Design the soft sweeping blades for the main roller of a robot vacuum. They beat dust out of carpet and push crumbs toward the suction throat, between three rows of bristles that are already laid out.

The ABS core is 21 mm in diameter and 164 mm long. It has three V-shaped seats, 120 degrees apart; each winds 36 degrees from the middle to either end. A seat is 1.1 mm deep, 1.8 mm wide at its floor and 4.4 at its mouth. At each end the core steps down to 18 mm over the last 1.5 mm.

The roller turns in a trough of 20.6 mm radius, with hard floor 19.3 mm below its axis as drawn. Its deck floats, though, and on hard floor it settles onto the bristles, whose tips reach 19.1 mm from the axis. The guard's rails curve round the roller at a radius of 19.6 mm. Two fixed guard wires, 1.2 mm thick, cross under it 29 mm either side of its middle; their upper sides are 14.0 mm from the axis.

Speed is 1,200 rpm, jam torque 0.2 N m. Grit, hair, damp. Sets for 60,000 robots a year.

Separate strips would have to be threaded into curved seats and could creep out. I mould all three blades in one shot of TPU straight onto the core, where they fill the seats, and tie them with a ring at each end in the core's steps. The rings hold only the blades' ends. Between them the seats flare outward and don't grip, so there the bond alone holds a blade in a jam. The TPU must be a grade that bonds to ABS, and the first mouldings must stand a pull of 10.6 N at a blade's tip, half-way between the rings.

Each blade stands to a radius of 18.8 mm. That leaves 1.8 mm to the trough, 0.8 mm to the guard's rails and 0.3 mm to a hard floor once the deck rests on its bristles. The blades work on carpet and crumbs, and should not drum on tiles: at a radius of 19 mm, 0.1 mm of wear on the bristles would let them, and at 18.8 mm it takes 0.3 mm. They taper from 2 mm at the root to 1 mm at the tip, on a 5.2 mm foot: the tip flicks and the root drives. A jam puts 0.2/0.0188 = 10.6 N at the tips.

The V follows the core's seats and moves dirt along the roller as it turns. Slits 2.2 mm wide let the guard wires through with 0.5 mm on each side. They end at a radius of 13 mm, 1 mm inside the wires, so the foot stays whole.

The model, in CadQuery:

```python
"""Roller blades. Three V-shaped blades and the two rings that tie them, moulded onto the core in one shot.

z runs along the roller's axis, from its middle. ROLLER_X, the place of that middle, and WIRES_X are measured from the robot's centre line.
"""

import cadquery as cq

ROLLER_X = 3
ROLLER_L = 164
ROLLER_R = 18.8  # the blades' tips, 0.3 short of the bristles'
CORE_R = 10.5
BLADE_TWIST = 36
BLADE_T = (2, 1)
BLADE_FOOT = 5.2
BLADE_SEAT = (1.8, 1.1)
CORE_RING = (9, 1.5)
WIRES_X = (-26, 32)


def three(body):
    return [body.rotate((0, 0, 0), (0, 0, 1), angle) for angle in (0, 120, 240)]


def blade_angle(z):
    return BLADE_TWIST * (abs(z) / (ROLLER_L / 2) - 0.5)


def v_shaped(points, reach):
    """The section, wound from the roller's middle toward both ends: a V."""
    section = cq.Wire.makePolygon([cq.Vector(x, y, 0) for x, y in points], close=True)
    heights = [reach * k / 3 for k in range(4)]
    wires = [section.moved(cq.Location(cq.Vector(0, 0, z), cq.Vector(0, 0, 1), blade_angle(z))) for z in heights]
    return cq.Workplane(obj=cq.Solid.makeLoft(wires)).mirror("XY", union=True)


def core_blank():
    """The core's outside as moulded: three V-shaped seats for the blades, and a rebate at each end for their rings."""
    half, (floor, deep), (rebate, wide) = ROLLER_L / 2, BLADE_SEAT, CORE_RING
    flare = floor / 2 + 1.5 * (deep + 0.5)
    blank = (
        cq.Workplane("XZ")
        .polyline([(0, -half), (rebate, -half), (rebate, wide - half), (CORE_R, wide - half), (CORE_R, half - wide), (rebate, half - wide), (rebate, half), (0, half)])
        .close()
        .revolve(360, (0, 0), (0, 1))
        .rotate((0, 0, 0), (0, 0, 1), 97)
    )
    groove = [(CORE_R - deep, -floor / 2), (CORE_R + 0.5, -flare), (CORE_R + 0.5, flare), (CORE_R - deep, floor / 2)]
    for seat in three(v_shaped(groove, half - wide / 2)):
        blank = blank.cut(seat)
    return blank


def blade_form():
    """One blade with its foot, which reaches into the core; slits pass the guard's wires."""
    root, tip = BLADE_T
    side = [(CORE_R - 2.2, BLADE_FOOT / 2), (CORE_R + 0.4, BLADE_FOOT / 2), (CORE_R + 1, root / 2), (ROLLER_R, tip / 2)]
    blade = v_shaped([(r, -t) for r, t in side] + side[::-1], ROLLER_L / 2)
    for x in WIRES_X:
        slit = cq.Workplane("XY").workplane(offset=x - ROLLER_X - 1.1).circle(25).circle(CORE_R + 2.5).extrude(2.2)
        blade = blade.cut(slit)
    return blade


blades = (
    cq.Workplane("XY")
    .workplane(offset=ROLLER_L / 2 - CORE_RING[1])
    .circle(CORE_R)
    .circle(CORE_R - 3)
    .extrude(CORE_RING[1])
    .mirror("XY", union=True)
)
for blade in three(blade_form()):
    blades = blades.union(blade)

result = blades.cut(core_blank())
```
